Inside a welded cabinet frame, a shelf has to carry a 5 kg electrical box and let its cables through from below. Taking the frame's centre line and the uprights' front face as datum, the uprights stand 392 mm apart inside and 442 outside, and reach from 0 to 25 and from 470 to 495 back; the shelf slides in from the front, rests on cross rails between each pair, and finds M5 threads in the rear rail, 166 each side at 482.5 back. The box stands on four M4 screws, 115 each side, at 5 in front and 140 back; cords with their plugs rise 100 each side at 400 back; two polypropylene cheeks, welded on at 209 to 221 each side from 138 to 1 in front, hang the front edge from a deck above; 150 a year.

Polypropylene is chosen because the cheeks are welded on, and 15 mm plate gives the box's M4 screws a full thread without inserts.

The outline is a T, routed flat. Between the uprights it is 390 wide, 1 mm clear a side, so that it slides in after the frame is welded. In front of them it widens to 442, as far as the cheeks' outer faces, and runs 138 forward. The inner corners keep a 3.5 radius.

Two 5.5 holes at the rear take the M5 screws. The front needs none: it rests on its rail and hangs from the cheeks. Two 60 mm holes pass the cords with their plugs on. The four M4 holes are tapped in a jig, right through.

CAD program (FreeCAD, mm):

```python
"""Shelf."""

import FreeCAD as App
import Part
from FreeCAD import Vector


def grid(xs, ys):
    return [(x, y) for x in xs for y in ys]


CLEAR = {3: 3.4, 4: 4.5, 5: 5.5, 6: 6.6, 8: 9, 10: 11}  # clearance holes
PP_THICK = 15
TUBE = 25
INNER = 196  # half the room between the uprights
OUTER = INNER + TUBE
REAR = 495
POST_Y = (TUBE / 2, REAR - TUBE / 2)
RAIL_SCREWS = (-166, 166)
DECK_FRONT = -138
CABLE_HOLES = grid((-100, 100), [400])
POWER_Y = -25
POWER_FEET = grid((-115, 115), (20, 165))


def symmetric(right):
    return [*right, *[(-x, y) for x, y in reversed(right)]]


def plate(corners, t):
    """A flat piece from z = 0 to t."""
    points = [Vector(x, y, 0) for x, y in corners]
    face = Part.Face(Part.makePolygon([*points, points[0]]))
    return face.extrude(Vector(0, 0, t))


def drill(piece, d, places, depth):
    return piece.cut([Part.makeCylinder(d / 2, depth, Vector(x, y, 0)) for x, y in places])


def deck_plate(rails, *holes):
    """The shelf with the holes for its rail screws; further holes are (diameter, places)."""
    shape = symmetric([(OUTER, DECK_FRONT), (OUTER, -1), (INNER - 1, -1), (INNER - 1, REAR - 1)])
    deck = plate(shape, PP_THICK)

    # inner corners at the uprights
    inner = [
        e for e in deck.Edges
        if abs(abs(e.CenterOfMass.x) - (INNER - 1)) < 0.01 and abs(e.CenterOfMass.y + 1) < 0.01
    ]
    deck = deck.makeFillet(3.5, inner)

    for d, places in [(CLEAR[5], grid(RAIL_SCREWS, rails)), *holes]:
        deck = drill(deck, d, places, PP_THICK)
    return deck


result = deck_plate(POST_Y[1:], (4, [(x, y + POWER_Y) for x, y in POWER_FEET]), (60, CABLE_HOLES))
Part.show(result)
```
